Design the hinged lid of a wafer rinser that is sunk into a work deck. Measure from the hinge pin's axis, which runs left to right.
- Deck: its top is 15 mm above the pin. The opening is 335 mm wide, centred on the hinge, and reaches 305.5 mm forward and 32.5 mm back, with 18 mm corner radii.
- Shut, the lid lies flush with the deck. It rests on a PVC hinge block (60 mm wide, 28 mm to either side of the pin) and on a front support (120 mm wide, 298 to 304 mm forward), both 9 mm above the pin.
- It opens by hand to 98 degrees and stays there, its tail leaning on the hinge lugs from 8 mm below the pin downward.
- A PVC handle 96 mm long stands on it, 288 mm forward.
- It carries only its own weight, over water with traces of HF and HCl at 15 to 40 °C.
- Make 20 a year.

A flush lid has 15 − 9 = 6 mm of thickness to fill, so a flat 6 mm sheet does the job. PVC withstands the splashes and can be solvent-cemented to the PVC block and handle, which leaves no screw holes. The outline is routed.

The lid is 332 mm square, with 1.5 mm of play at the front and sides. Its 20 mm corner radii clear the opening's rounded corners, which square ones would strike.

Behind the pin it reaches 28 mm. As the lid opens, that tail swings down; its top edge runs on a radius of √(28² + 15²) = 31.8 mm, just inside the opening's 32.5 mm. Open, 21 mm of the tail bears on the lugs.

The sheet weighs 0.332² x 0.006 x 1400 = 0.93 kg, light enough for one hand. Over the 300 mm between hinge and front support it bends with 9.1 x 0.3 / 8 = 0.34 N·m, or under 0.2 MPa.

The part in OpenSCAD (millimetres):

```openscad
// Rinser lid. The origin is the middle of its underside;
// the hinge pin's axis lies 138 mm behind it (toward +y) and 9 mm below.

$fn = 96;

THIN = 6;
RINSER_LID = [332, 332];
r = 20;

// A rectangle with corners of r.
module patch(size, r) {
    offset(r = r)
        square([size[0] - 2 * r, size[1] - 2 * r], center = true);
}

linear_extrude(height = THIN)
    patch(RINSER_LID, r);
```
